We want an armoured cuff over the back of each of a toy robot's hands. It turns with the hand, against the flat end of the forearm.

Heights are from that end, downward. The hand's stem carries a 9 mm flange that the cuff has to pass over in assembly. Below it a 9 mm spigot leads to a shoulder at 1.85 mm, which is 10 mm across there and widens to 11.2 mm. The palm follows from 5.8 mm: 17.2 mm wide, and reaching 8.4 mm from the stem's axis towards the back of the hand and 6.5 mm the other way. The fingers start at 20 mm and are wider, 20.8 mm. The thumb stands out on the palm side from about 8 mm down, on the front edge of the hand, so it is on opposite sides for left and right.

It gets knocks and a 0.9 m drop, no other load. Two per robot make 200,000 a year, and we'd like a single tool.

One tool for both hands means a cuff that is symmetric from front to rear; a half turn then fits it to the other arm. It is a moulded ABS hood with a 1.8 mm wall.

The hole in its top tapers from 9.37 mm down to 9.33 mm, which lets it slip over the stem's flange and then centre on the spigot. Its top wall fills the space between forearm and shoulder, where it is cemented, so the cuff itself becomes the face that turns against the forearm.

A round recess inside, 11.6 mm across and centred on the hole, lets it seat squarely. Without it, the rounded inner corner under the top wall would overlap the shoulder's edge by 0.1 to 0.15 mm towards the palm. The recess goes from the top wall's underside down to where it runs out of the side wall, and leaves 1.2 mm of wall there. It has 0.2 mm of room round the shoulder, a little more than the 0.17 mm that the hole has round the spigot.

Inside, it clears the palm by up to 0.8 mm at each side. On the back of the hand it reaches down about 19.4 mm and stops 0.6 mm above the fingers. Towards the palm the hem rises in a slope to about 6 mm below the top, which frees the thumb on whichever side it lies.

Three grooves, about 1.5 mm wide, mark the back; they don't go through the wall. The mould's parting follows the hem, and no slides are needed.

The model, in CadQuery:

```python
"""Hand guard. A hood over the back of the hand. z counts up from 0.15 mm below its lower rim, and the forearm's end is at z = 19.5; the back of the hand is at +x."""

import math
import cadquery as cq

WALL = 1.8
SEAM = 0.15  # the lower rim stands this far above z = 0
LEAN = 0.03  # draft of the skins, mm a mm
DRAFT = 0.7  # of the hole and the recess, degrees
FAR = 40  # beyond any shell
PLAY = 0.25
PILOT_L = 19


def bevelled(at, low, high, out, bevel, lean=2 * LEAN):
    """A row from low to high across, that stands out by out; bevel: its facets (at low, at high, outward)."""
    flank = out - bevel[2]
    return at, ((low, 0), (low + lean * flank, flank), (low + bevel[0], out), (high - bevel[1], out), (high - lean * flank, flank), (high, 0))


GUARD_H = 19.5
GUARD_ROWS = (
    bevelled(-11.2, -8.2, 10.5, GUARD_H - 4, (2.2, 4, 5)),
    bevelled(-8, -9.4, 12, GUARD_H, (2.8, 5, 8)),
    bevelled(8, -9.4, 12, GUARD_H, (2.8, 5, 8)),
    bevelled(11.2, -8.2, 10.5, GUARD_H - 4, (2.2, 4, 5)),
)
GUARD_BLEND, GUARD_EDGE = 1.2, 1.2  # blends at the rows and in the section
GUARD_ENDS, GUARD_TAPER = (0.3, 0.3), 0.4  # the ends' bevels and lean
WRIST_FLANGE_D = 9
GUARD_RECESS_D = 11.6  # under the top wall, round the stem's 11.2 mm shoulder
GUARD_HEM = ((-14, -5.5), (-4, -6.5), (4, -11.5), (7.3, -17), (8, -24), (-14, -24))
GUARD_SLOTS, GUARD_SLOT_W, GUARD_SLOT_X, GUARD_SLOT_Z = (-4.2, 0, 4.2), 1.9, 10.9, 6


def mix(a, b, t):
    return a + (b - a) * t


def rounded(points, backs, closed):
    """Straights and parabolic blends along a polygon; backs: the share of each side that the blends at its start and its end take."""
    count, spans = len(points), []
    for i in range(count if closed else count - 1):
        a, b = points[i], points[(i + 1) % count]
        if closed or i:
            spans.append((mix(a, points[i - 1], backs[i - 1][1]), a, mix(a, b, backs[i][0])))
        if sum(backs[i]) < 0.999:
            spans.append((mix(a, b, backs[i][0]), mix(b, a, backs[i][1])))
    return spans


def shares(length, first, second):
    """What two blends take of a side; if little would be left between them, they meet."""
    a, b = min(first / length, 0.5), min(second / length, 0.5)
    return (a / (a + b), b / (a + b)) if a and b and a + b > 0.85 else (a, b)


def mitres(outline):
    """For each corner of a polygon, the step that moves both its sides in by 1."""
    points = [cq.Vector(p.x, p.y, 0) for p in outline]
    sides = list(zip(points, points[1:] + points[:1]))
    turn = cq.Vector(0, 0, math.copysign(1, sum(p.cross(q).z for p, q in sides)))
    normals = [turn.cross(b - a).normalized() for a, b in sides]
    return [(m + n) * (1 / (1 + m.dot(n))) for m, n in zip(normals[-1:] + normals, normals)]


def cage():
    """The guard's contours, from the parting outward: each runs up one side of the rows and down the other."""
    rows = [[cq.Vector(at, a, out) for a, out in section] for at, section in GUARD_ROWS]
    levels, flanks = len(rows[0]) // 2, [(row[1] - row[0], row[-2] - row[-1]) for row in rows]
    for end, inner in ((0, 1), (-1, -2)):  # the ends lean in too
        rows[end] = [
            mix(p, q, (2 * LEAN * p.z + GUARD_ENDS[end] * (1 < k < 2 * levels - 2)) * GUARD_TAPER / abs(q.x - p.x))
            for k, (p, q) in enumerate(zip(rows[end], rows[inner]))
        ]
    contours = [[row[k] for row in rows] + [row[-1 - k] for row in rows[::-1]] for k in range(levels)]
    flanks = [low for low, _ in flanks] + [high for _, high in flanks[::-1]]
    for i, (p, way, flank) in enumerate(zip(contours[0], mitres(contours[0]), flanks)):
        if i % len(rows) not in (0, len(rows) - 1):
            contours[1][i] = p + way * abs(flank.y) + cq.Vector(0, 0, flank.z)
    return contours


def spine(contour):
    half = [mix(p, q, 0.5) for p, q in zip(contour[:len(contour) // 2], contour[::-1])]
    half[0], half[-1] = mix(half[0], half[1], 0.25), mix(half[-1], half[-2], 0.25)
    return half + half[::-1]


def sunk(contours, depth):
    """The contours moved in, so that every facet between them sinks by depth."""
    net, count, moved = contours + [spine(contours[-1])], len(contours[0]), []
    for k in range(1, len(contours)):
        moved.append([])
        for i, p in enumerate(net[k]):
            around = (net[k][(i + 1) % count] - p, net[k + 1][i] - p, net[k][i - 1] - p, net[k - 1][i] - p)
            normals = [around[j].cross(around[(j + 1) % 4]).normalized() for j in range(4)]
            step = sum(normals, cq.Vector(0, 0, 0)).normalized()
            for _ in range(12):
                step = step + sum((n * (1 - n.dot(step)) for n in normals), cq.Vector(0, 0, 0)) * 0.4
            moved[-1].append(p - step * depth)
    return [[cq.Vector(p.x, p.y, 0) - way * (LEAN * p.z) for p, way in zip(moved[0], mitres(moved[0]))]] + moved


def rim_blends(rim):
    """What the blends take of each side of the contours."""
    rows = len(rim) // 2
    up = [
        shares(((rim[i + 1] - rim[i]).Length + (rim[-2 - i] - rim[-1 - i]).Length) / 2, GUARD_BLEND, GUARD_BLEND)
        for i in range(rows - 1)
    ]
    tips = [(min(GUARD_BLEND / (rim[i] - rim[-1 - i]).Length, 0.4),) * 2 for i in (rows - 1, 0)]
    return [*up, tips[0], *(pair[::-1] for pair in up[::-1]), tips[1]]


def on_blend(span, t):
    """A point of a parabolic blend."""
    a, b, c = span
    return mix(mix(a, b, t), mix(b, c, t), t)


def patch_face(spans):
    """The face over two or three rows of poles: ruled if it is straight one way, else filled between its four blends."""
    if len(spans) == 3 and len(spans[0]) == 2:
        spans = list(zip(*spans))
    if len(spans) == 2:
        return cq.Face.makeRuledSurface(*(cq.Edge.makeBezier(list(span)) for span in spans))
    columns = list(zip(*spans))
    border = (spans[0], columns[2], spans[2][::-1], columns[0][::-1])
    wire = cq.Wire.assembleEdges([cq.Edge.makeBezier(list(span)) for span in border])
    steps = (0.25, 0.5, 0.75)
    inside = [on_blend([on_blend(span, u) for span in spans], v) for u in steps for v in steps]
    return cq.Face.makeNSidedSurface(wire.Edges(), inside)


def skin(depth=0.0):
    """Builds the body through its rows, flat on the parting, with every crease blended; depth sinks the surface."""
    contours, rows = cage(), len(GUARD_ROWS)
    around = rim_blends(contours[0])
    net, outward = contours + [spine(contours[-1])], []
    for flank in (range(rows), range(rows, 2 * rows)):
        lengths = [sum((b[i] - a[i]).Length for i in flank) / rows for a, b in zip(net, net[1:])]
        backs = [min(GUARD_EDGE / length, 0.42) for length in lengths]
        outward.append([(back if k else 0, back if k < len(contours) - 1 else 0) for k, back in enumerate(backs)])
    if depth:
        contours = sunk(contours, depth)
        net = contours + [spine(contours[-1])]
    ribs = [
        rounded([cq.Vector(c[i].y, c[i].x, c[i].z) for c in net], outward[i >= rows], False)[:-1]
        for i in range(2 * rows)
    ]
    for rib in ribs:  # the outer skin stops just above z = 0; the room inside runs on below it
        foot, top = rib[0]
        rib[0] = (mix(foot, top, (-PILOT_L / 2 if depth > 0 else SEAM) / abs(top.z)), top)
    faces = []
    for band in zip(*ribs):
        curves = [rounded(list(points), around, True) for points in zip(*band)]
        faces += [patch_face(patch) for patch in zip(*curves)]
    top = curves[-1]
    faces += [patch_face((a, b[::-1])) for a, b in zip(top[:len(top) // 2 - 1], top[-2::-1])]
    rim = [cq.Edge.makeBezier(list(span)) for span in rounded([rib[0][0] for rib in ribs], around, True)]
    faces.append(cq.Face.makeFromWires(cq.Wire.assembleEdges(rim)))
    return cq.Solid.makeSolid(cq.Shell.makeShell(faces))


def pin(d, start, end, draft=DRAFT):
    """A round core pin about z, d across at its end and wider toward its start."""
    root = d / 2 + abs(end - start) * math.tan(math.radians(draft))
    return (
        cq.Workplane("XZ")
        .polyline([(0, start), (root, start), (d / 2, end), (0, end)])
        .close()
        .revolve(360, (0, 0, 0), (0, 1, 0))
        .rotate((0, 0, 0), (0, 0, 1), 37)
    )


def guard_hem():
    return cq.Workplane("XZ").polyline([(x, z + GUARD_H) for x, z in GUARD_HEM]).close().extrude(FAR / 2, both=True)


def guard_slot():
    """The core of a slot, its corners rounded; it narrows downward by 1 degree."""
    length, depth = FAR / 2 - GUARD_SLOT_X, GUARD_H - GUARD_SLOT_Z
    narrow = 2 * depth * math.tan(math.radians(1))
    wide_end = cq.Sketch().rect(length, GUARD_SLOT_W).vertices().fillet(0.5)
    narrow_end = cq.Sketch().rect(length - narrow, GUARD_SLOT_W - narrow).vertices().fillet(0.5)
    return (
        cq.Workplane("XY", origin=(GUARD_SLOT_X + length / 2, 0, GUARD_H))
        .placeSketch(wide_end, narrow_end.moved(cq.Location(cq.Vector(0, 0, -depth))))
        .loft(ruled=True)
    )


guard = (
    cq.Workplane(obj=skin())
    .cut(cq.Workplane(obj=skin(WALL)))
    .cut(guard_hem())
    .cut(pin(WRIST_FLANGE_D + PLAY, GUARD_H + 1, GUARD_H - 5))
    .cut(pin(GUARD_RECESS_D, GUARD_H - 6, GUARD_H - WALL))  # it starts in the open room, and runs out of the side wall above that
)
for y in GUARD_SLOTS:
    guard = guard.cut(guard_slot().translate((0, y, 0)))

result = guard
```
